Design the right-hand fork of a 2,000 kg pallet truck, up to where a separate nose begins. Datum: x from the heel toward the tip, z from the floor, y outward from the fork's centre.

- Pallet: opening 100 high above 22 mm boards; room for a fork 190 wide.
- Load: 10 kN centred at x = 600. The roller bracket's pin pushes 8.6 kN up and 35 kN forward.
- 20 mm pins across the fork: bracket (740, 27), entry roller (1025, 46), exit roller (690, 28). Each gets a 10 mm boss inside both walls, and is locked by an upright 5 mm spring pin in the middle of the outer boss. The entry roller's spring pin is driven out from above.
- Rollers: a pair 80 mm in diameter, 70 wide, at x = 838 and 942, z = 40; entry roller 70 in diameter, 64 wide. The bracket's horns, 56 wide over both, swing up to z = 84 between x = 718 and 762.
- Battery box: stands on the fork from x = −80; behind that its outer face is at y = 45, back to x = −222.
- Lift levers, which reach 39 mm ahead of their axis and 71 mm below it, turn at (−130, 100), inside y = 29; the shaft's 50 mm washer sits outside the box.
- Nose joint: x = 1060.
- 300 a year.

The fork must be low, long and open below for the linkage, so it is a channel: 6 mm S355, laser-cut flat and folded to 170 wide with its top at 85. The 6 mm punch hole over the entry roller's spring pin lies in the bend, so it is drilled after folding. The pin holes are reamed after welding.

The bracket pin pulls with √(35² + 8.6²) = 36 kN, or 18 kN a wall. With the boss that is 18,000 / (20 x 16) = 56 MPa. Only 7 mm of wall lies under the hole, but the pull runs along the fork.

The walls end 30 mm above the floor, and dip to 10 mm only around the low pins. The dip starts with a ramp under 4°, so a pallet board slides down to the exit roller. Three windows in the top clear the bracket and the rollers, which reach to within a few millimetres of the top face.

Behind x = −80 the levers need the space, so only a 40 mm strip runs on outside the box, notched for the shaft and its washer.

CAD program (CadQuery, mm):

```python
"""Near fork, the right-hand one. It is the far fork mirrored, so outward is -y here."""

import cadquery as cq

PIN_BORE = 20
PUNCH_HOLE_D = 6
FRONT_X = -250
FORK_W = 170
FORK_Z = 85
FORK_T = 6
FORK_BEND_R = 9
FORK_Y = 255
FLANGE_Z, KEEL_Z, FLANGE_END_X, HEEL_CUT_X = 30, 10, 1060, -80
FORK_WINDOWS = [(738, 66, 62), (890, 170, 82), (1024, 52, 76)]  # x, length, width
ENTRY = (1025, 46)
EXIT = (690, 28)
KEEL_RAMP_X = (400, 715)
PIN_BOSS_T = 10
FORK_LOCK_Y = FORK_W / 2 - FORK_T - PIN_BOSS_T / 2
BOX_X = FRONT_X + 28
BOX_Y = 300
CROSS_SHAFT = (-130, 100)
BRACKET_PIVOT = (740, 27)
SHAFT_WASHER_D = 50


def bent_block(width, height, radius):
    """A block along the fork, standing on the keel line, with its two top edges rounded."""
    return (
        cq.Workplane("XY", origin=(BOX_X, 0, KEEL_Z))
        .box(FLANGE_END_X - BOX_X, width, height, centered=(False, True, False))
        .edges("|X and >Z")
        .fillet(radius)
    )


def make_near_fork():
    """A channel with its origin under the heel. The outer flange runs on beside the battery box."""
    half, pivot = FORK_W / 2, BRACKET_PIVOT[0]
    height = FORK_Z - KEEL_Z
    fork = bent_block(FORK_W, height, FORK_BEND_R + FORK_T).cut(
        bent_block(FORK_W - 2 * FORK_T, height - FORK_T, FORK_BEND_R)
    )

    rear_ramp = (
        cq.Workplane("XZ")
        .polyline([(BOX_X, 0), (KEEL_RAMP_X[1], 0), (KEEL_RAMP_X[1], KEEL_Z), (KEEL_RAMP_X[0], FLANGE_Z), (BOX_X, FLANGE_Z)])
        .close()
        .extrude(half, both=True)
    )
    front_ramp = (
        cq.Workplane("XZ")
        .polyline([(FLANGE_END_X, 0), (FLANGE_END_X, FLANGE_Z), (pivot + 190, FLANGE_Z), (pivot + 60, KEEL_Z), (pivot + 60, 0)])
        .close()
        .extrude(half, both=True)
    )
    pin_bores = (
        cq.Workplane("XZ")
        .pushPoints([BRACKET_PIVOT, ENTRY, EXIT])
        .circle(PIN_BORE / 2)
        .extrude(half, both=True)
    )
    # a notch right across the ledge lets in reamer, cross shaft and washer
    notch = (
        cq.Workplane("XZ")
        .center(*CROSS_SHAFT)
        .rect(SHAFT_WASHER_D + 4, 72)
        .extrude(half, both=True)
        .edges("|Y")
        .fillet(5)
    )
    fork = fork.cut(rear_ramp).cut(front_ramp).cut(pin_bores).cut(notch)

    ledge = BOX_Y - FORK_Y
    heel = (
        cq.Workplane("XY")
        .polyline([
            (BOX_X, half), (HEEL_CUT_X, half), (HEEL_CUT_X, 45), (-24, 45),
            (-24, -24), (HEEL_CUT_X, -24), (HEEL_CUT_X, -ledge), (BOX_X, -ledge),
        ])
        .close()
        .extrude(FORK_Z)
        .edges("|Z and >X")
        .fillet(8)
    )
    fork = fork.cut(heel)
    for x, length, width in FORK_WINDOWS:
        window = cq.Workplane("XY").center(x, 0).rect(length, width).extrude(FORK_Z).edges("|Z").fillet(12)
        fork = fork.cut(window)

    # the entry roller's spring pin is driven out through here
    punch_hole = (
        cq.Workplane("XY", origin=(ENTRY[0], -FORK_LOCK_Y, ENTRY[1]))
        .circle(PUNCH_HOLE_D / 2)
        .extrude(FORK_Z - ENTRY[1])
    )
    return fork.cut(punch_hole)


result = make_near_fork()
```
